Each stator tooth of a 200 V servo motor needs an insulating end piece at the rear, which guides its coil and carries the coil's two terminals. The tooth points along Y from the motor's axis; z = 0 is the end of the iron.

- Tooth 4.8 mm wide from y = 18.5 to 24.8. Its shoe is 7.4 wide, from 17.4 mm radius; the yoke reaches radius 28.
- In the iron: a 1.3 mm hole at y = 26.2 and a pit, 1.2 wide and 0.25 deep, at y = 20.
- A 0.25 mm film on each flank stands 1.75 past the iron and must be trapped.
- Coil: 78 turns of 0.4 mm wire, built up 3.2 mm.
- Two 1 mm pins, 5.5 long, at x = ±2.3, y = 17.55, enter a 1 mm board whose underside is at z = 7.
- The rotor, radius 17, ends at z = 1.5. A 26 mm bearing passes through later.
- A bracket rim beyond radius 26.2 comes down to z = 5.
- 130 °C; 1.2 million a year.

The piece has to be a bobbin end and a terminal block at once, 1.2 million times a year, so it is moulded in flame-retardant PBT-GF30.

A barrel 5.3 mm wide and 2.3 high carries the turns level with the films. Ledges at 1.85 mm trap the film ends with 0.1 mm of play. A 1.2 mm peg and a small pip locate the piece until the winding holds it.

The pins need more depth than the inner cheek has, so a 7 mm wide block reaches inward to y = 16.3. It starts at z = 2.2, which clears the rotor's end by 0.7 mm. The pins press 2.3 mm deep into 0.99 mm holes. A 1.8 mm post between them stops the board at z = 7, 1.5 mm above the coil.

The outer cheek stops at 4.4 mm, under the bracket's rim. Only a 4 mm wide fence inside radius 25.5 rises to 5.6 mm, to hold the outermost turns.

CAD program (FreeCAD, mm):

```python
"""Pin insulator. The rear one: beyond the rotor's end, a block on its inner cheek carries the coil's two pins and a post for the board."""

import math

import FreeCAD as App
import Part
from FreeCAD import Vector

MOULD_DRAFT = 1
PIN_DRAFT = 0.6
TOOTH_W = 4.8
SHOE_W = 7.4
SHOE_Y = 18.5
YOKE_Y = 24.8
DIMPLE_D = 1.2
DIMPLE_H = 0.25
DIMPLE_Y = (20, 23.2)
PEG_Y, PEG_D, PEG_H, PEG_PLAY = 26.2, 1.2, 1.5, 0.1
BARREL_H, BARREL_R, CHEEK_H, CHEEK_W, CAP_IN_R, CAP_OUT_R = 2.3, 0.4, 5.6, 11.6, 17.6, 27
SHOULDER_H, FENCE_W, FENCE_R = 4.4, 4, 25.5  # at the rear, the outer cheek steps back from the bracket's spigot
BLOCK_W, BLOCK_Y, BLOCK_Z, BLOCK_H, POST_W, POST_H = 7, 16.3, 2.2, 5.4, 1.8, 7  # the posts hold the board 1.5 above the coils
PIN_SEAT_D = 0.99
PIN_X = 2.3
PIN_Y = 17.55
PIN_FOOT = 3.1
FILM = 0.25
LINER_OUT = 1.75
LEDGE_Z = LINER_OUT + 0.1  # an insulator's ledge leaves play for the liner's trimmed length
STATOR_DIMPLES = [(0, y) for y in DIMPLE_Y]


def drafted_block(width, y0, y1, z, height, draft=0):
    """A block centred on x = 0, whose four sides lean inwards by the draft."""
    inset = height * math.tan(math.radians(draft))
    x = width / 2
    # a wedge narrows along y, so it is stood up along z
    wedge = Part.makeWedge(-x, z, -y1, -y1 + inset, -x + inset,
                           x, z + height, -y0, -y0 - inset, x - inset)
    return wedge.rotated(Vector(0, 0, 0), Vector(1, 0, 0), 90)


def drafted_disc(radius, z, height, draft=0):
    """A disc about the z axis; a negative draft widens it upwards."""
    if draft == 0:
        return Part.makeCylinder(radius, height, Vector(0, 0, z))
    inset = height * math.tan(math.radians(draft))
    return Part.makeCone(radius, radius - inset, height, Vector(0, 0, z))


def inner_cheek(z, height, ledge, draft=0):
    block = drafted_block(SHOE_W, ledge, SHOE_Y + ledge, z, height, draft)
    return block.cut(drafted_disc(CAP_IN_R, z, height, -draft))


def outer_cheek(z, height, ledge, draft=0, width=CHEEK_W, radius=CAP_OUT_R):
    y = YOKE_Y - ledge
    block = drafted_block(width, y, y + SHOE_Y, z, height, draft)
    return block.common(drafted_disc(radius, z, height, draft))


def insulator_body(outer_height):
    """It lies on an end of the tooth: a barrel under the turns, and a cheek on each side of them. The liners lap its foot, and its ledges trap their ends."""
    neck = Part.makeBox(TOOTH_W, YOKE_Y - SHOE_Y, LEDGE_Z, Vector(-TOOTH_W / 2, SHOE_Y, 0))
    foot = inner_cheek(0, LEDGE_Z, 0).multiFuse([outer_cheek(0, LEDGE_Z, 0), neck])

    barrel_w = TOOTH_W + 2 * FILM
    barrel = Part.makeBox(barrel_w, YOKE_Y - SHOE_Y, BARREL_H - LEDGE_Z,
                          Vector(-barrel_w / 2, SHOE_Y, LEDGE_Z))
    top_sides = [e for e in barrel.Edges
                 if abs(e.CenterOfMass.z - BARREL_H) < 0.001 and abs(e.CenterOfMass.x) > 1]
    barrel = barrel.makeFillet(BARREL_R, top_sides)

    inner = inner_cheek(LEDGE_Z, BLOCK_H - LEDGE_Z, FILM, PIN_DRAFT)
    outer = outer_cheek(LEDGE_Z, outer_height - LEDGE_Z, FILM, PIN_DRAFT)

    # a peg stands in the yoke, and a pip in the inner interlock's pit
    peg_tip_r = PEG_D / 2 - PEG_H * math.tan(math.radians(MOULD_DRAFT))
    peg = Part.makeCone(PEG_D / 2, peg_tip_r, PEG_H, Vector(0, PEG_Y, 0), Vector(0, 0, -1))
    pip = Part.makeCylinder((DIMPLE_D - PEG_PLAY) / 2, DIMPLE_H - PEG_PLAY / 2,
                            Vector(*STATOR_DIMPLES[0], 0), Vector(0, 0, -1))
    return foot.multiFuse([barrel, inner, outer, peg, pip]).removeSplitter()


fence = outer_cheek(SHOULDER_H, CHEEK_H - SHOULDER_H, FILM - 0.05, 0, FENCE_W, FENCE_R)
block = drafted_block(BLOCK_W, BLOCK_Y, SHOE_Y, BLOCK_Z, BLOCK_H - BLOCK_Z, PIN_DRAFT)
post = drafted_block(POST_W, PIN_Y - POST_W / 2, PIN_Y + POST_W / 2, BLOCK_H, POST_H - BLOCK_H, MOULD_DRAFT)
insulator = insulator_body(SHOULDER_H).multiFuse([fence, block, post]).removeSplitter()

for x in (-PIN_X, PIN_X):
    seat = Part.makeCylinder(PIN_SEAT_D / 2, BLOCK_H - PIN_FOOT, Vector(x, PIN_Y, PIN_FOOT))
    insulator = insulator.cut(seat)

result = insulator
Part.show(result)
```
